Each end of a steel workbench needs a raised edge, at least 40 mm above the work surface, that stops small parts rolling off and takes 150 N pushed outward at its top. It is clamped between the top's end apron, which reaches 60 mm below the surface, and two leg angles whose outer corners stand 370 mm either side of the middle; their sheet is 2.5 mm thick with a 2.5 mm inside bend radius. M8 bolts pass through at 293 and 336 mm either side of the middle, 15 and 45 mm below the surface, and one more in the middle, 30 mm down. The garage is damp, and bare hands and forearms pass over the edge. 2,000 are needed a year.

A flat plate does this job, so there are no bends: laser cut from 2.5 mm mild steel S235 and powder coated. It reaches 60 mm down, the full depth of the apron, so the whole bolt pattern clamps it, and stands 54 mm above the surface.

The worst push is at a free end, where only about 54 mm of width helps: 150 N x 54 mm over 56 mm³ is 144 MPa, against a yield of 235.

The plate is 730 mm long. Each end stops 5 mm short of the leg's outer corner, just where the leg's inside bend radius begins, so it lies flat against the flange. The two upper corners are rounded to 10 mm for hands. Square edges, as the laser leaves them, can cut a bare hand or forearm along the top and at the upright ends, and powder lies thin on them, so that rust starts there. Before coating, the plate is therefore deburred and its outer edges are rounded all round to at least 0.5 mm on both faces; the program draws them at 0.5 mm. Nine holes of 9 mm give the M8 bolts room to line up through two or three sheets.

CAD program (FreeCAD, mm):

```python
"""End lip."""

import FreeCAD as App
import Part
from FreeCAD import Vector

HEAVY = 2.5
BOLT_HOLE = 9
DEPTH = 740
APRON, LIP, LIP_R = 60, 54, 10
EDGE_R = 0.5  # least rounding of the outer edges, before coating
BOLT_IN, BOLT_DOWN = (34, 77), (15, 45)  # from a leg's corner; from the work surface


def leg_bolts(span):
    return [side * (span / 2 - u) for side in (-1, 1) for u in BOLT_IN]


def apron_holes(span, between=()):
    return [(u, -v) for u in leg_bolts(span) for v in BOLT_DOWN] + [(u, -APRON / 2) for u in between]


span = DEPTH
between = [0]

length = span - 4 * HEAVY
plate = Part.makeBox(length, LIP + APRON, HEAVY, Vector(-length / 2, -APRON, 0))
corners = [e for e in plate.Edges if e.BoundBox.ZLength > HEAVY / 2 and e.CenterOfMass.y > 0]
plate = plate.makeFillet(LIP_R, corners)
rims = [e for e in plate.Edges if e.BoundBox.ZLength < HEAVY / 2]
plate = plate.makeFillet(EDGE_R, rims)

holes = [
    Part.makeCylinder(BOLT_HOLE / 2, HEAVY, Vector(x, y, 0))
    for x, y in apron_holes(span, between)
]

result = plate.cut(holes)
Part.show(result)
```
